- The cap ends the guide tube of a linear actuator, where the push rod comes out, and keeps water and dust out to IP54.
- Datum: rod axis at the cap's front face; distances run back from there.
- Rod: 25 mm, slides and doesn't turn. A separate guide carries its side load.
- Tube: R15 about the axis, R8 about a point 21 mm above, joined by tangents. It ends at 6.8 mm.
- Rod guide: its 2.2 mm flange covers the tube's end and must be held there.
- Two screw ports in the tube, 6.4 mm to each side and 18.5 mm up, for ST2.9 pan-head screws with 6 mm sealing washers.
- Seals to house: O-ring of 2 mm cord on the rod, 1.5 mm cord round the tube.
- The room is 40 mm wide and 55 mm high.
- 30,000 a year.

No working load reaches this piece, so it can be a thin PC-ABS moulding, parted at its mouth.

It reaches 30 mm back and holds the tube's O-ring in its mouth. The room there is 1.2 mm for a 1.5 mm cord, a squeeze of 20%. The wall is about 1.8 mm, and 1.1 mm over that ring.

In front, a seat 28.3 mm across and 2.5 mm deep presses the other ring onto the rod by 0.35 mm. The 2.1 mm face ahead of it clears the rod by at least 0.35 mm, to keep it off the cap. The cap's floor clamps the guide's flange on the tube's end.

Both screws sit in wells 1.4 mm deep, from which their heads stand out by 1.6 mm. The thick ridge is cored.

CAD program (CadQuery, mm):

```python
"""Front cap."""

import math
import cadquery as cq

DRAFT = 0.7  # degrees, on moulded walls
SLOPE = math.tan(math.radians(DRAFT))
CLEAR_SMALL = 3.2
TUBE_R, TUBE_TOP, TUBE_RIDGE_R = 15, 29, 8
PORT_X, PORT_Z = 6.4, 18.5
TUBE_RING_GAP = 1.2
TUBE_RING_SEAT = 2.8
CAP_LENGTH = 30
CAP_WALL = 2.2
CAP_FACE = 2.1
WIPER_SEAT_D = 28.3
WIPER_SEAT = 2.5
CAP_SINK_D = 6.4
CAP_SINK = 1.4
ROD_D = 25


def egg(grow=0.0, z=0.0):
    """The tube's outline, grown all round."""
    big, small, rise = TUBE_R + grow, TUBE_RIDGE_R + grow, TUBE_TOP - TUBE_RIDGE_R
    s = (big - small) / rise
    c = math.sqrt(1 - s * s)
    return (
        cq.Workplane("XY", origin=(0, 0, z))
        .moveTo(-big * c, big * s)
        .threePointArc((0, -big), (big * c, big * s))
        .lineTo(small * c, rise + small * s)
        .threePointArc((0, rise + small), (-small * c, rise + small * s))
        .close()
    )


def ring_seat():
    """Room for a tube O-ring, from a mouth at z = 0 inward along +Z, with its lead-in."""
    seat = egg(TUBE_RING_GAP).extrude(TUBE_RING_SEAT)
    return seat.union(egg(TUBE_RING_GAP + 0.15).extrude(0.5, taper=20))


PORTS = [(-PORT_X, PORT_Z), (PORT_X, PORT_Z)]

deep = CAP_LENGTH - CAP_FACE - WIPER_SEAT
mouth, floor = -CAP_LENGTH, -CAP_FACE - WIPER_SEAT

# the wiper's seat
wiper_seat = cq.Workplane("XY", origin=(0, 0, floor)).circle(WIPER_SEAT_D / 2).extrude(WIPER_SEAT)

# coring
low, neck, high = TUBE_R + 0.6, PORT_Z + 4, TUBE_TOP - 2
coring = (
    cq.Workplane("XY", origin=(0, 0, floor))
    .moveTo(-1.3, low)
    .lineTo(1.3, low)
    .tangentArcPoint((2.3, low + 1), relative=False)
    .lineTo(2.3, neck)
    .lineTo(2.4, neck)
    .tangentArcPoint((4.4, neck + 2), relative=False)
    .lineTo(4.4, high - 2)
    .tangentArcPoint((2.4, high), relative=False)
    .lineTo(-2.4, high)
    .tangentArcPoint((-4.4, high - 2), relative=False)
    .lineTo(-4.4, neck + 2)
    .tangentArcPoint((-2.4, neck), relative=False)
    .lineTo(-2.3, neck)
    .lineTo(-2.3, low + 1)
    .tangentArcPoint((-1.3, low), relative=False)
    .close()
    .extrude(WIPER_SEAT, taper=2)
)

rod_hole = cq.Workplane(
    obj=cq.Solid.makeCone(ROD_D / 2 + 0.35, ROD_D / 2 + 0.45, CAP_FACE, pnt=cq.Vector(0, 0, -CAP_FACE))
)

cap = (
    egg(CAP_WALL + 0.1, mouth)
    .extrude(CAP_LENGTH, taper=DRAFT)
    .faces(">Z")
    .edges()
    .fillet(0.8)
    .cut(egg(0.2 + deep * SLOPE, mouth).extrude(deep, taper=DRAFT))
    .cut(ring_seat().translate((0, 0, mouth)))
    .cut(wiper_seat)
    .cut(coring)
    .cut(rod_hole)
    .faces(">Z")
    .workplane(origin=(0, 0, 0))
    .pushPoints(PORTS)
    .cboreHole(CLEAR_SMALL, CAP_SINK_D, CAP_SINK, CAP_FACE + WIPER_SEAT)
)

result = cap
```
